A robot hand bolts to its arm through this block, which sits between two palm plates, discs 160 mm across and 3 mm thick, whose inner faces are 16 mm above and below the middle plane. Distances run back from the palm's centre. Each plate has two studs, 7 mm across and 2.5 mm long, at 72 mm back and ±17 mm; M2.5 screws enter from below at 60 mm, ±25 mm, and from above at 66 mm, +27 mm. The dock is a hollow V: flat at 92.5 mm across ±8.1 mm, then flanks sloping forward at 30° out to ±35.5 mm. Each flank has a pot magnet, 20 × 6 mm with an M4 screw, centred at ±22 mm, and its partner here must lie 1.5 mm under the surface. Ramps on the dock start 12.2 mm above and below the axis and open at 30°. An M6 bolt on the axis reaches in to 84 mm and pulls with 250 N. A tether clamp needs two 1.6 mm holes in one side, at 59.5 mm, 7 mm above and below the middle. Five a year.

The bolt's pull decides the build direction. Printed in PETG on its underside, the block has its layers along the pull, not across it.

The nose repeats the V and is cut back at 30° above and below, so it slides in between the dock's ramps when it arrives too high or low. Its flat stands 0.5 mm clear, so the flanks seat.

A steel M6 nut takes the bolt, since a printed thread would wear. It slides in from the back and bears on a 2.5 mm wall behind the nose: 250 N on about 28 mm² inside the nut's chamfer is 9 MPa. The hexagon, 10.3 mm across flats, stops it turning. The pocket is open behind it, so the nut must be glued in, or the bolt can push it out on its way in.

The magnet pockets are 20.3 mm wide and 7.5 mm deep, which sinks a 6 mm magnet by 1.5 mm. Behind each is a hole for an M4 insert. Holes of 7.1 mm, drilled 3 mm deep in both faces, take the plates' studs, which carry the shear.

CAD program (CadQuery, mm):

```python
"""Receiver. The hand's half of the coupling."""

from math import cos, radians, sin, tan
import cadquery as cq

PALM_D, PLATE_T, PLATE_GAP = 160, 3, 32
INNER = PLATE_GAP / 2
STATION_R, STATION_COUNT, FIRST_STATION = 71, 8, -157.5
STATIONS = [FIRST_STATION + k * 360 / STATION_COUNT for k in range(STATION_COUNT)]
DOCK_STATIONS = [STATIONS[0], STATIONS[-1]]
KEY_X, KEY_Y, KEY_D, KEY_L = -72, 17, 7, 2.5  # studs that key each plate to the receiver
CLEAR = {1.6: 1.8, 2: 2.2, 2.5: 2.7, 3: 3.4, 4: 4.5, 5: 5.5, 6: 6.6}  # clearance holes by thread
INSERT_L = {2.5: 4, 3: 4, 4: 6, 5: 7}
LEAD_IN = 0.4
GLUE_PLAY = 0.1
PILOT_PLAY = 0.1
HORN_PCD = 12
PILOT_D = 1.6
PILOT_L = 7
FACE_X, FACE_FLAT_Y, V_ANGLE, V_Y = -92, 9, 30, 35.5
V_X = FACE_X + (V_Y - FACE_FLAT_Y) * tan(radians(V_ANGLE))
RAMP_Z = 12
RAMP_L = 7
MAGNET_D, MAGNET_T, MAGNET_Y, MAGNET_SINK = 20, 6, 22, 1.5  # 3 mm apart, the two pairs hold with 30 N; 8 mm further out, with 4 N
RECEIVER_BACK, RECEIVER_BAY, NOSE_R = -55, [(-62, 19), (-73, 7)], 3
NUT_AF, NUT_T, NUT_WALL = 10, 5.2, 2.5  # ISO 4032 M6
CLAMP_X = -59.5
CLAMP_SCREW_Z = 7
CLAMP_FLARE = 1
SIDES = (1, -1)


def facing(origin, z_dir):
    """A place whose z looks along z_dir."""
    x_dir = (0, 1, 0) if abs(z_dir[0]) == 1 else (0, 0, 1) if z_dir[0] else (1, 0, 0)
    return cq.Location(cq.Plane(origin, x_dir, z_dir))


def polar(radius, angle, z=0):
    return radius * cos(radians(angle)), radius * sin(radians(angle)), z


def both_sides(half):
    """An outline that is symmetric about its first axis, from one half."""
    return half + [(x, -y) for x, y in reversed(half)]


def bore(d, depth):
    """Cutter for a flat-bottomed hole below its place."""
    return cq.Workplane("XY").circle(d / 2).extrude(-depth)


def led_bore(d, depth, lead=LEAD_IN):
    """The same with a chamfer at its mouth."""
    return (
        cq.Workplane("XZ")
        .polyline([(0, 0), (d / 2 + lead, 0), (d / 2, -lead), (d / 2, -depth), (0, -depth)])
        .close()
        .revolve(360, (0, 0), (0, 1))
    )


def insert_bore(thread):
    """Hole for a heat-set insert, with room for the screw's tip."""
    return led_bore(thread + 1, INSERT_L[thread] + 1.5, 0.3)


def cut(part, tool, *places):
    """Takes the cutter out of the part, at each place."""
    for place in places:
        part = part.cut(cq.Workplane(obj=tool.val().moved(place)))
    return part


RECEIVER_SCREWS = [
    *(facing(polar(STATION_R - HORN_PCD / 2, a, -INNER), (0, 0, -1)) for a in DOCK_STATIONS),
    facing(polar(STATION_R, DOCK_STATIONS[1], INNER), (0, 0, 1)),
]
KEYS = [(KEY_X, side * KEY_Y) for side in SIDES]
KEY_HOLES = [facing((*at, side * INNER), (0, 0, side)) for at in KEYS for side in SIDES]
CLAMP_PILOTS = [facing((CLAMP_X, V_Y, side * CLAMP_SCREW_Z), (0, 1, 0)) for side in SIDES]


def magnet_places(way):
    """Middle of each flank of the V, looking out of the dock (1) or out of the hand (-1)."""
    x = FACE_X + (MAGNET_Y - FACE_FLAT_Y) * tan(radians(V_ANGLE))
    return [facing((x, side * MAGNET_Y, 0), polar(way, -side * V_ANGLE)) for side in SIDES]


def ramps(play, length):
    """Fills what lies above and below the hand's wedge-shaped nose."""
    slope = tan(radians(V_ANGLE))
    corners = [
        (FACE_X - 1, RAMP_Z + play - slope),
        (FACE_X + length, RAMP_Z + play + length * slope),
        (FACE_X + length, 2 * INNER),
        (FACE_X - 1, 2 * INNER),
    ]
    wedges = cq.Workplane("XZ")
    for side in SIDES:
        wedges = wedges.polyline([(x, side * z) for x, z in corners]).close()
    return wedges.extrude(V_Y, both=True)


def nut_channel(x, across_flats, length):
    """Cutter for a hexagonal channel from x towards the back, with a corner on top."""
    return (
        cq.Workplane(cq.Plane((x, 0, 0), (0, 0, 1), (1, 0, 0)))
        .polygon(6, across_flats / cos(radians(30)))
        .extrude(length)
    )


half_outline = [
    (FACE_X, FACE_FLAT_Y),
    (V_X, V_Y),
    (RECEIVER_BACK, V_Y),
    (RECEIVER_BACK, RECEIVER_BAY[0][1]),
    *RECEIVER_BAY,
]
receiver = (
    cq.Workplane("XY", origin=(0, 0, -INNER))
    .polyline(both_sides(half_outline))
    .close()
    .extrude(PLATE_GAP + PLATE_T)
)
receiver = receiver.edges("|Z").filter(lambda e: e.Center().x < V_X + 1).fillet(NOSE_R)
receiver = receiver.edges("|Z").filter(lambda e: e.Center().x > RECEIVER_BACK - 0.01).fillet(CLAMP_FLARE)

# room for the palm's plate
receiver = receiver.cut(
    cq.Workplane("XY", origin=(0, 0, INNER)).circle(PALM_D / 2 + 0.3).extrude(PLATE_T + 1)
)
receiver = receiver.cut(ramps(0, 2 * RAMP_L))

# magnets and the inserts behind them
magnets = magnet_places(-1)
receiver = cut(receiver, led_bore(MAGNET_D + 0.3, MAGNET_T + MAGNET_SINK), *magnets)
receiver = cut(
    receiver,
    insert_bore(4),
    *(place * cq.Location((0, 0, -MAGNET_T - MAGNET_SINK)) for place in magnets),
)

# nut and its screw
receiver = receiver.cut(nut_channel(FACE_X + NUT_WALL, NUT_AF + 3 * GLUE_PLAY, NUT_T + 1))
receiver = receiver.cut(
    nut_channel(FACE_X + NUT_WALL + NUT_T + 1, NUT_AF + 2 * LEAD_IN, RECEIVER_BACK - FACE_X)
)
receiver = cut(receiver, led_bore(CLEAR[6], NUT_WALL, 0.8), facing((FACE_X, 0, 0), (-1, 0, 0)))

receiver = cut(receiver, insert_bore(2.5), *RECEIVER_SCREWS)
receiver = cut(receiver, led_bore(KEY_D + PILOT_PLAY, KEY_L + 0.5), *KEY_HOLES)
receiver = cut(receiver, bore(PILOT_D, PILOT_L), *CLAMP_PILOTS)

result = receiver
```
